- Encloses the drives on a robot's outer arm. It must lift straight off with no cable on it.
- Datum: elbow axis, z = 0 at the frame's rim, tail toward +x.
- Rim: ends of radius 65 at x = -400 and 79 at x = 3, joined by flanks of radius 2000.
- Inside: motors 60 mm square, at x = 0, -83 and -228, with tops at z = 52, 152 and 115.
- Also inside, on the frame: a cable shelf 138 wide at x = -78 to -58, z = 72 to 76.
- Tool shaft at x = -400: its 40 mm collar comes down onto a fixed buffer, 41 across, from z = 49.7 to 54.7.
- Control panel on the frame: 55 x 50, centred at x = -158, z = 167, tilted 7° up toward the tail.
- Cable strip on the frame: 70 wide, from x = -1 over the top and down the tail.
- Eight fastening blocks are glued inside, with screw axes 12 mm in from the rim.
- No load but handling. Dry air; 400 a year.

A large, thin, unloaded shell at 400 a year suits vacuum forming: one raised tool, 5 mm ABS sheet, and a router for the openings. Clamped 50 mm outside the rim, the sheet stretches to about 1.8 times its area, so it averages 2.8 mm, near the 3 mm drawn. The tool shapes the inside, which is the side that has to fit motors and blocks.

The walls lean in 3° and the shaft's well 4°, so the shell comes off the tool. The roof has its crest at x = -95, 170 mm above the rim, and clears the tallest motor by about 12 mm. From there it slopes to the nose, and a 24 mm blend joins roof and walls. A shallow crease runs along the sides.

At the nose a well leads the collar down. The 42 mm hole in its floor passes the collar and fits round the 41 mm buffer, which centres the cover there and takes the blow itself.

Panel and cable strip stay on the frame, so the cover has a 57 x 52 mm window and a 72 mm slot, which leave about 1 mm at either side of them. How far the sheet thins at the well is to be tested.

The part in FreeCAD (millimetres):

```python
"""Cover. Heights are measured from 320 mm below the frame's rim: the brief's z = 0 is z = 320 here."""

import FreeCAD as App
import Part
from FreeCAD import Vector
from math import atan2, copysign, cos, pi, radians, sin, sqrt, tan

UP = Vector(0, 0, 1)
outer_link = 400
quill_x = -outer_link
nose_r, tail_x, tail_r, flank_r = 65, 3, 79, 2000
rim_z = 320
strip_w = 70
strip_gap = 1
strip_end = -1
slot_end = strip_end - 3
slot_r = 4
cover_t, cover_gap, wall_lean, shoulder_blend = 3, 0.3, 3, 24
crest_x, crest_z, brow_r, brow_slope, nape_r, crown_r = -95, 490, 480, 28.5, 320, 600
crease_z, crease_slope, crease_step, crease_from = 396, 0.15, 3.5, -290
well_d, well_z = 43, 373
well_hole_d = 42  # passes the collar, and is filled by the buffer, which centres the cover's nose
panel_x = -158
panel_z = 487
panel_tilt = 7
panel_size = (55, 50)
pad_size = (64, 58)
panel_gap = 1
panel_plane = App.Placement(Vector(panel_x, 0, panel_z), App.Rotation(Vector(0, 1, 0), -panel_tilt))


def rounded_outline(x, y, r, z):
    (x0, x1), (y0, y1) = x, y
    return Part.Wire([
        Part.makeLine(Vector(x0 + r, y0, z), Vector(x1 - r, y0, z)),
        Part.makeCircle(r, Vector(x1 - r, y0 + r, z), UP, 270, 360),
        Part.makeLine(Vector(x1, y0 + r, z), Vector(x1, y1 - r, z)),
        Part.makeCircle(r, Vector(x1 - r, y1 - r, z), UP, 0, 90),
        Part.makeLine(Vector(x1 - r, y1, z), Vector(x0 + r, y1, z)),
        Part.makeCircle(r, Vector(x0 + r, y1 - r, z), UP, 90, 180),
        Part.makeLine(Vector(x0, y1 - r, z), Vector(x0, y0 + r, z)),
        Part.makeCircle(r, Vector(x0 + r, y0 + r, z), UP, 180, 270),
    ])


def flank_centre(x1, r1, x2, r2, r):
    """The centre of the flank on the +y side that touches two circles: convex for r > 0, hollow for r < 0."""
    a, b = r - r1, r - r2
    x = (a * a - b * b + x2 * x2 - x1 * x1) / (2 * (x2 - x1))
    return Vector(x, -copysign(sqrt(a * a - (x - x1) ** 2), r), 0)


def rim_station(turn):
    """A point of the rim and the way out there, so far round from the tail."""
    flank = flank_centre(quill_x, nose_r, tail_x, tail_r, flank_r)
    a, b = (atan2(-flank.y, x - flank.x) for x in (tail_x, quill_x))
    arcs = [(Vector(tail_x, 0, 0), tail_r, 0, a), (flank, flank_r, a, b), (Vector(quill_x, 0, 0), nose_r, b, pi)]
    turn %= 1
    run, side = 2 * min(turn, 1 - turn) * sum(r * (end - start) for _, r, start, end in arcs), 1 if turn <= 0.5 else -1
    for centre, r, start, end in arcs:
        if run <= r * (end - start) + 1e-9:
            break
        run -= r * (end - start)
    out = Vector(cos(start + run / r), side * sin(start + run / r), 0)
    return Vector(centre.x, side * centre.y, rim_z) + out * r, out


def roof(p):
    """The point of the roof over p: a slope, a brow and a nape, slightly crowned."""
    run = p.x - crest_x
    r = nape_r if run > 0 else brow_r
    arc = run if run > 0 else min(-run, r * sin(radians(brow_slope)))
    return Vector(p.x, p.y, crest_z - r + sqrt(r * r - arc * arc) - (abs(run) - arc) * tan(radians(brow_slope)) - p.y ** 2 / (2 * crown_r))


cover_bands = {"skirt": 1, "crease": 4, "wall": 1, "shoulder": 6, "roof": 10}  # sections in each band of the loft


def cover_point(turn, band, f):
    """The cover's skin, so far round the rim and the part f up one of its bands."""
    foot, out = rim_station(turn)
    up = UP - out * tan(radians(wall_lean))
    fade = max(0, (foot.x - crease_from) / (tail_x + tail_r - crease_from))
    step, middle = out * (crease_step * sin(fade * pi / 2) ** 2), crease_z + crease_slope * foot.x - rim_z
    low, high = middle - 2 - 4 * fade, middle + 2 + 4 * fade
    if band == "skirt":
        return foot + up * (low * f)
    if band == "crease":
        return foot + up * (low + (high - low) * f) - step * (f * f * (3 - 2 * f))
    corner = foot
    for _ in range(5):
        corner = foot - step + up * (roof(corner).z - rim_z)
    start, end = corner - up * shoulder_blend, roof(corner - out * shoulder_blend)
    if band == "wall":
        return (foot + up * high - step) * (1 - f) + start * f
    if band == "shoulder":
        corner = corner + up * (end.z + (roof(end + out).z - end.z) * shoulder_blend - corner.z)
        weights = (1 - f) ** 2, 1.5 * f * (1 - f), f * f
        return (start * weights[0] + corner * weights[1] + end * weights[2]) * (1 / sum(weights))
    return roof(end + (Vector(panel_x, 0, 0) - end) * (0.96 * f))


def cover_skin(wall):
    """Lofted through rings from the rim up to a small flat under the panel, so far inside the skin."""
    count = 80

    def ring(band, f):
        points = [cover_point(k / count, band, f) for k in range(count)]
        if wall:
            points = [p - (points[(k + 1) % count] - points[k - 1]).cross(cover_point(k / count, band, f + 0.001) - p).normalize() * wall for k, p in enumerate(points)]
        if f == 0:
            points = [Vector(p.x, p.y, rim_z) for p in points]
        if (band, f) == ("roof", 1):
            a, b = points[0], points[count // 2]
            points = [Vector(p.x, p.y, a.z + (p.x - a.x) * (b.z - a.z) / (b.x - a.x)) for p in points]
        curve = Part.BSplineCurve()
        curve.interpolate(Points=points, PeriodicFlag=True, Parameters=[float(k) for k in range(count + 1)])
        return Part.Wire([curve.toShape()])

    last = ring("skirt", 0)
    faces = [Part.Face(last)]
    bands = []
    for band, sections in cover_bands.items():
        rings = [last] + [ring(band, (k + 1) / sections) for k in range(sections)]
        bands.append(rings)
        last = rings[-1]
    faces.append(Part.Face(last))
    for rings in bands:
        faces += Part.makeLoft(rings, False, False, False, 8).Faces
    skin = Part.makeCompound(faces)
    skin.sewShape()
    return Part.Solid(skin.Shells[0])


def cover_body(wall):
    """The skin with the panel's pad and the shaft's well."""
    half_l, half_w = (size / 2 - 0.4 * wall for size in pad_size)
    corner_r = 6 - 0.4 * wall
    pad = Part.makeLoft([
        rounded_outline((-half_l - 9, half_l + 9), (-half_w - 9, half_w + 9), corner_r + 9, -wall - 9),
        rounded_outline((-half_l, half_l), (-half_w, half_w), corner_r, -wall),
    ], True, True)
    pad = pad.makeFillet(5 - wall, [e for e in pad.Edges if e.BoundBox.ZMin > -wall - 0.1])
    pad.Placement = panel_plane

    well_r, well_h = well_d / 2 + wall, 50 + wall
    well = Part.makeCone(well_r, well_r + well_h * tan(radians(4)), well_h, Vector(quill_x, 0, well_z - wall))
    well = well.makeFillet(2 + wall, [e for e in well.Edges if e.BoundBox.ZMax < well_z - wall + 0.1])

    body = cover_skin(wall).fuse(pad).cut(well)
    # the well's mouth in the roof
    mouth = [e for e in body.Edges if isinstance(e.Curve, Part.BSplineCurve) and e.BoundBox.XMax < quill_x + well_d]
    return body.makeFillet(4 - wall, mouth)


def cover_slot_outline(z):
    return rounded_outline((slot_end, 150), (-strip_w / 2 - strip_gap, strip_w / 2 + strip_gap), slot_r, z)


def cover_window_outline(z):
    half_l, half_w = (size / 2 + panel_gap for size in panel_size)
    return rounded_outline((panel_x - half_l, panel_x + half_l), (-half_w, half_w), 3, z)


cover = cover_body(0).cut(cover_body(cover_t))
cover = cover.cut(Part.makeBox(700, 300, 1 + cover_gap, Vector(-550, -150, rim_z - 1)))
cover = cover.cut(Part.Face(cover_slot_outline(rim_z - 1)).extrude(UP * (crest_z - rim_z)))
cover = cover.cut(Part.makeCylinder(well_hole_d / 2, 3 * cover_t, Vector(quill_x, 0, well_z - 2 * cover_t)))
cover = cover.cut(Part.Face(cover_window_outline(panel_z - 3 * cover_t)).extrude(UP * (6 * cover_t)))

result = cover
Part.show(result)
```
